Linear guide rails, 20 mm wide at the foot and 2,790 mm long, are to run on the faces of welded and painted steel tubes. Those faces can be a millimetre or so out of true over their length, and the rails would copy that. Give each rail a straight seat without machining the tubes.

The rail has holes for M5 screws every 60 mm, the outermost 1,380 mm either side of its middle. Every second one is used, starting from the end, and the screws thread into the tube's wall. From the rail's centre line the tube is flat for 17 mm to each side. The seat may raise the rail by 5 to 12 mm.

Each guide block, 77 mm long, presses down with up to 1,100 N. Dry room with lint. 1,200 a year.

Bright-drawn flat bar is already smooth and even in thickness, so I use it as bought: S235, 30 x 8 mm, sawn to the rail's 2,790 mm and drilled. It is not welded, since heat would bend it.

The bar is held to a straight edge and bedded on the tube in steel-filled epoxy, which fills the hollows. The rail's own screws then pass through bar and epoxy into the tube.

At 30 mm wide the bar stands 5 mm out on each side of the rail's foot and still lies on the flat of the tube. Under one block the epoxy sees about 1,100 / (77 x 30) = 0.48 MPa, which is very little.

There are 24 holes at 120 mm pitch, matching the screws in use. They are 6 mm wide, so the rail can be aligned before the screws are drawn tight.

The part in CadQuery (millimetres):

```python
"""Rail pad. Bright bar. After welding and coating it is held to a straight edge and bedded on steel-filled epoxy; the rail's screws pass through it into the tube."""

import cadquery as cq

RAIL_L = 2790
RAIL_PITCH = 60
RAIL_HOLES = 47
RAIL_SCREWS = [(k - (RAIL_HOLES - 1) / 2) * RAIL_PITCH for k in range(0, RAIL_HOLES, 2)]  # every second hole
RAIL_PAD_W = 30
RAIL_PAD_T = 8

result = (
    cq.Workplane("XY")
    .rect(RAIL_L, RAIL_PAD_W)
    .pushPoints([(x, 0) for x in RAIL_SCREWS])
    .circle(6 / 2)
    .extrude(RAIL_PAD_T)
)
```
